At the rear end of a sliding steel tube, this part carries the bronze nut of an adjusting screw. The tube is 60 x 70 x 3 mm and slides inside another with only 2 mm free on each side, so nothing may stand out past its outline. The nut sits on the tube's centre line. Its body is 25.8 mm in diameter and reaches forward into the tube, its 46 mm flange stays behind, and two M5 screws hold it, 17.5 mm to the left and right of the centre. The screw pushes and pulls with up to 400 N. Technicians replace the nut when it is worn. The trainer that it belongs to is built 800 times a year.

The nut must be replaceable but its carrier needn't be, so the carrier is a steel plate welded on the tube's end, with threads for the nut's screws.

It is 57 x 67 mm, which is 1.5 mm inside the tube's outline all round. The step makes room for the weld, which then doesn't stand out and scrape in the outer tube. S235 matches the tube and welds well.

The centre hole is 26.2 mm, 0.2 mm clear of the nut's body on each side, so the nut can settle on the screw's axis before it is tightened. The plate is 8 mm thick, which gives the M5 screws 8 mm of thread. They carry the 400 N when the screw pulls the nut off the plate, 200 N each.

The outline and the hole are laser-cut. The M5 holes are tapped after welding, and the plate is chromed together with the tube. Their 5.6 mm countersinks are on the face under the nut's flange, where tap and screws go in. On the face toward the tube they would guide neither, and the burr that the tap raises could keep the flange from lying flat.

The model, in CadQuery:

```python
"""Nut plate. Welded on the sliding tube's rear end: the nut's flange lies on z = 0, the tube's end on z = 8. x runs across the tube, y up."""

import cadquery as cq

SIDES = (-1, 1)

BOOM_WALL = 3
SLIDER_W = 60
SLIDER_H = 70
NUT_PLATE_T = 8
NUT_SCREW = 17.5
NUT_PLATE_HOLES = [(s * NUT_SCREW, 0) for s in SIDES]

plate = (
    cq.Workplane("XY")
    .box(SLIDER_W - BOOM_WALL, SLIDER_H - BOOM_WALL, NUT_PLATE_T, centered=(True, True, False))
    .edges("|Z")
    .fillet(3)
    .faces("<Z")
    .workplane(origin=(0, 0, 0))
    .hole(2 * 13.1)
    .pushPoints(NUT_PLATE_HOLES)
    .cskHole(5, 5 + 0.6, 90)  # from the flange's side, where tap and screws go in
)

result = plate
```
